This piece connects the last two large joints of a robot's wrist. Datum: the point where the roll axis (y, rearward) crosses the bend axis (x).

- Rear: a reducer output at y = 272, 146 mm across, with nine M10 clearance holes on a 126 mm circle (three groups of three, 20° from hole to hole, one group centred on −x) and a 104 mm spigot, 3 mm long.
- Right: the same kind of output at x = 50, with one group of holes centred on −y.
- Left: a bearing cartridge with a 46 mm spigot, 20 mm long; its flange meets x = −54, four M4 clearance holes on 58 mm.
- Inside: a 30 mm shaft along y in two bearings, 55 mm outside and 13 wide, starting at y = 60 and 141. A cap 80 mm across holds them from the rear at y = 154, with four M5 screws on a 68 mm circle. Two bevel gears, 71 mm across, mesh round the datum in grease.
- A collar of 186 mm bore slides over y = 226 to 276.
- A frame swings round x at 78 mm radius, up to 125° either way from the front. Between x = −32 and 12 a boss on it comes to 71 mm; its flanks slope back to 78 mm at x = −37 and 17. At full swing its rim comes to 55 mm from the y axis, at y = 145.
- A gauge with 5 mm pins sets the zero of both joints. Its holes here are at y = 263, facing −x, and at x = 40, facing down and 30° forward.
- Loads: 3,000 N m peak about each axis, and 210 kg hung 215 mm ahead.
- 40 needed yearly.

The swinging frame leaves little room, so the neck must be slim and still stiff. Ductile iron is more than twice as stiff as aluminium in the same space. The piece is a branched hollow body with three machined ends, which one sand core can form.

Its slimmest part is 84 mm outside and 55 mm inside. There 3,000 N m plus the load's 2,060 N at about 80 mm bend it with 67 MPa. Twisting adds 32 MPa of shear, 86 MPa in all as an equivalent stress.

The head stays within 73 mm of the bend axis, and steps down to 63 mm beside the frame's boss, so the frame passes it at 5 mm. From there the neck widens smoothly to the 186 mm collar seat. Where the frame's rim comes closest, the neck's radius is 50 mm, which leaves over 4 mm. Both shaft bearings share one bore, cut in a single pass from the rear, which keeps them in line. The gear room is bored 104 mm from the right and also centres that reducer's spigot. Two M10 x 1 ports, above and below, fill and drain the grease.

CAD program (FreeCAD, mm):

```python
"""Wrist neck."""

import math

import FreeCAD as App
import Part
from FreeCAD import Vector

X, Y, Z = Vector(1, 0, 0), Vector(0, 1, 0), Vector(0, 0, 1)
ORIGIN = Vector(0, 0, 0)


def polar(radius, degrees):
    return radius * math.cos(math.radians(degrees)), radius * math.sin(math.radians(degrees))


def spaced(count):
    """Angles evenly round a circle; they straddle the first axis."""
    return tuple(180 / count + 360 / count * k for k in range(count))


PITCH = {3: 0.5, 4: 0.7, 5: 0.8, 6: 1, 8: 1.25, 10: 1.5, 12: 1.75, 16: 2, 20: 2.5, 24: 3}

# Two-stage cycloidal reducers: spur stage at 0, the carrier's face at "height".
POSTS = tuple(middle + step for middle in (60, 180, 300) for step in (-20, 0, 20))
RV4 = {"flange_z": (5, 84), "height": 90, "carrier": 146, "carrier_screws": (10, 126, POSTS)}
RV5 = {**RV4, "flange_z": (20, 53)}
MILLED_PLAY = 0.15
PILOT_DEPTH = 4
BEARINGS = {"6006": (30, 55, 13)}
STOCK = 4
A4_CASE_Y = 357
A4_CARRIER_Y = A4_CASE_Y + RV4["flange_z"][0] - RV4["height"]
NECK_FLANGE, NECK_HEAD, NECK_SIDE, A5_CARRIER_X, BEVEL_CHAMBER = 186, 62, -54, 50, (104, -38)
NECK_PROFILE = [(42, 30), (42, 95, 150), (51, 150, 150), (70, 205, 10), (91, 226), (NECK_FLANGE / 2 + 3, 232)]
NECK_BEARINGS, NECK_CAP_Y = (60, 141), 154
CARTRIDGE_D, CARTRIDGE_PCD = 46, 58
COLLAR_SCREW_Y = 263


def across(way):
    """The two axes that a sketch square to this way is drawn in."""
    return (Y, Z) if abs(way.x) > 0.99 else (X, Z) if abs(way.y) > 0.99 else (X, Y)


def circle(way, centre, pcd, angles):
    u, v = across(way)
    return [centre + u * a + v * b for a, b in (polar(pcd / 2, angle) for angle in angles)]


def outline(points, u, v, at):
    """A face through points (u, v) or (u, v, corner radius)."""
    points = [p for p, q in zip(points, [*points[1:], points[0]]) if math.dist(p[:2], q[:2]) > 1e-9]
    places = [at + u * p[0] + v * p[1] for p in points]
    corners = []
    for i, p in enumerate(points):
        corner = places[i]
        if len(p) < 3:
            corners.append([corner])
            continue
        radius = p[2]
        a = (places[i - 1] - corner).normalize()
        b = (places[(i + 1) % len(places)] - corner).normalize()
        half = a.getAngle(b) / 2
        reach = radius / math.tan(half)
        middle = corner + (a + b).normalize() * (radius / math.sin(half) - radius)
        corners.append([corner + a * reach, middle, corner + b * reach])
    edges = []
    for i, corner in enumerate(corners):
        edges.append(Part.LineSegment(corners[i - 1][-1], corner[0]).toShape())
        if len(corner) == 3:
            edges.append(Part.Arc(*corner).toShape())
    return Part.Face(Part.Wire(edges))


def turned(profile, way=Z, at=ORIGIN):
    """A profile of (radius, height) revolved about the line through "at" along "way"."""
    return outline(profile, across(way)[0], way, at).revolve(at, way, 360)


def seat(out, at, d, stock, lead=0):
    """A round machined face or bore. "at" is the middle of its floor; "stock" is what the cutter takes above it; "lead" is the chamfer at the mouth."""
    return turned([(0, 0), (d / 2, 0), (d / 2, stock - lead), (d / 2 + lead, stock), (0, stock)], out, at)


def spigot(out, at, d, stock):
    """A machined outside diameter; "at" is the middle of its root."""
    return turned([(d / 2, 0), (d / 2 + 15, 0), (d / 2 + 15, stock), (d / 2, stock)], out, at)


def tapped(out, points, size, depth):
    """Blind threaded holes. They start at the points and run against "out"."""
    core, end = (size - PITCH[size]) / 2, depth + 2 * PITCH[size]
    profile = [(0, 0), (size / 2, 0), (size / 2, depth), (core, depth), (core, end), (0, end)]
    return Part.makeCompound([turned(profile, out * -1, p) for p in points])


def port(out, point, depth, size=12):
    """Fine thread for a plug or fitting."""
    return Part.makeCylinder(size / 2, depth, point, out * -1)


def zero_mark(way, centre, radius, degrees):
    """One of the two gauge holes that lie side by side across a joint when it stands at its mastering angle, as drawn"""
    d, depth = 5, 6
    out = circle(way, ORIGIN, 2, [degrees])[0]
    at = circle(way, centre, 2 * radius, [degrees])[0]
    # it ends in the drill's cone
    return turned([(0, 0), (d / 2, 0), (d / 2, depth), (0, depth + 0.29 * d)], out * -1, at)


NECK = {
    "rear": seat(Y, Y * (A4_CARRIER_Y + PILOT_DEPTH), NECK_FLANGE + 16, STOCK + 2),
    "pilot": seat(Y, Y * A4_CARRIER_Y, RV4["carrier"] + MILLED_PLAY, PILOT_DEPTH, 0.8),
    "spigot room": seat(Y, Y * (A4_CARRIER_Y - PILOT_DEPTH), BEVEL_CHAMBER[0] + 2, PILOT_DEPTH),
    "collar seat": spigot(Y, Y * 226, NECK_FLANGE, 52),
    "A4 screws": tapped(Y, circle(Y, Y * A4_CARRIER_Y, *RV4["carrier_screws"][1:]), 10, 17),
    "cap face": seat(Y, Y * NECK_CAP_Y, 82, 2 * STOCK),
    "bearing seat": seat(Y, Y * NECK_BEARINGS[0], BEARINGS["6006"][1], NECK_CAP_Y - NECK_BEARINGS[0], 0.8),
    "cap screws": tapped(Y, circle(Y, Y * NECK_CAP_Y, 68, spaced(4)), 5, 10),
    "A5 face": seat(X, X * A5_CARRIER_X, RV5["carrier"] + 10, STOCK + 2),
    "chamber": seat(X, X * BEVEL_CHAMBER[1], BEVEL_CHAMBER[0] + MILLED_PLAY, A5_CARRIER_X - BEVEL_CHAMBER[1], 0.8),
    "A5 screws": tapped(X, circle(X, X * A5_CARRIER_X, *RV5["carrier_screws"][1:]), 10, 17),
    "side": seat(X * -1, X * NECK_SIDE, 2 * NECK_HEAD + 6, STOCK + 2),
    "cartridge seat": seat(X * -1, X * (BEVEL_CHAMBER[1] + 1), CARTRIDGE_D, BEVEL_CHAMBER[1] + 1 - NECK_SIDE, 0.8),
    "cartridge screws": tapped(X * -1, circle(X, X * NECK_SIDE, CARTRIDGE_PCD, spaced(4)), 4, 9),
    "filler": port(Z, Z * (NECK_HEAD + 1) - X * 10, 12, 10),
    "drain": port(Z * -1, Z * -(NECK_HEAD + 1) - X * 10, 12, 10),
    "A4 zero": zero_mark(Y, Y * COLLAR_SCREW_Y, NECK_FLANGE / 2, 180),
    "A5 zero": zero_mark(X, X * (A5_CARRIER_X - 10), RV5["carrier"] / 2, 240),
}


def poured(skin, room, features):
    """Takes the room and the machining stock off a casting, and drills it."""
    casting = skin.cut(room)
    for feature in features.values():
        casting = casting.cut(feature)
    return casting.removeSplitter()


def neck_skin():
    rear, left, right = A4_CARRIER_Y + PILOT_DEPTH + STOCK, A5_CARRIER_X + STOCK, NECK_SIDE - STOCK
    barrel = turned([(0, 30), *NECK_PROFILE, (NECK_FLANGE / 2 + 3, rear), (0, rear)], Y)
    head = turned([(0, right), (48, right), (NECK_HEAD, -42, 10), (NECK_HEAD + 1, 10, 10), (RV5["carrier"] / 2, 22, 6), (RV5["carrier"] / 2, left), (0, left)], X)
    return barrel.fuse(head).removeSplitter()


def neck_room():
    barrel = turned([(0, 0), (24, 0), (24, NECK_CAP_Y + STOCK), (42, NECK_CAP_Y + STOCK, 2), (54, 200, 20), (54, 230, 20), (50, 250), (50, 330), (0, 330)], Y)
    head = turned([(0, -100), (19, -100), (19, BEVEL_CHAMBER[1] + STOCK), (48, BEVEL_CHAMBER[1] + STOCK, 5), (48, 100), (0, 100)], X)
    return barrel.fuse(head).removeSplitter()


neck = poured(neck_skin(), neck_room(), NECK)

result = neck
Part.show(result)
```
